Two 1.5 mm aluminium plates form the centre frame of a spraying drone and must stay 37 mm apart, face to face. We need a post to hold them there at four places near the front and rear edges. Both plates have 3.4 mm holes for M3 screws. The upper screw reaches 6.5 mm past its plate. The lower one also carries the plastic belly shell, and reaches 6.2 mm past its plate. The shell weighs about 0.25 kg and sees 2 g in a landing, so the pull on each post is only a newton or two. Spray liquid gets in. 1600 a year.

The load is trivial; what matters is an exact length and a sound thread at each end. The post is 6061 bar, 6 mm across and 37 mm long. It is sawn, and each end is faced and tapped in a collet, so the ends come out square to the axis. Six millimetres leaves 1.5 mm of wall round an M3 thread.

Each thread is 9 mm deep in an 11 mm hole, so neither screw bottoms before it clamps its plate. The two holes do not meet: about 13 mm of solid bar stays between them. The end edges are chamfered by 0.3 mm, so that no burr holds the plate off the face. Anodising protects it from the spray liquid.

The part in build123d (millimetres):

```python
"""Post."""

from build123d import *

M3_CORE = 2.5
EDGE = 0.3
PLATE_GAP = 37
POST_D = 6
POST_TAP = 9
POST_DRILL = 11
ON_BASE = (Align.CENTER, Align.CENTER, Align.MIN)
FLIP = Rot(180, 0, 0)


def turned(*outline):
    """A solid of revolution about z, from (radius, z) corners."""
    with BuildPart() as part:
        with BuildSketch(Plane.XZ):
            with BuildLine():
                Polyline(*outline, close=True)
            make_face()
        revolve(axis=Axis.Z)
    return part.part


def tapped(d, core, thread, depth):
    return turned((0, 0), (d / 2, 0), (d / 2, -thread), (core / 2, -thread), (core / 2, -depth), (0, -depth - 0.3 * core))


with BuildPart() as post:
    Cylinder(POST_D / 2, PLATE_GAP, align=ON_BASE)
    chamfer(post.edges().filter_by(GeomType.CIRCLE), EDGE)
    with Locations(Pos(0, 0, PLATE_GAP), FLIP):
        add(tapped(3, M3_CORE, POST_TAP, POST_DRILL), mode=Mode.SUBTRACT)

result = post.part
```
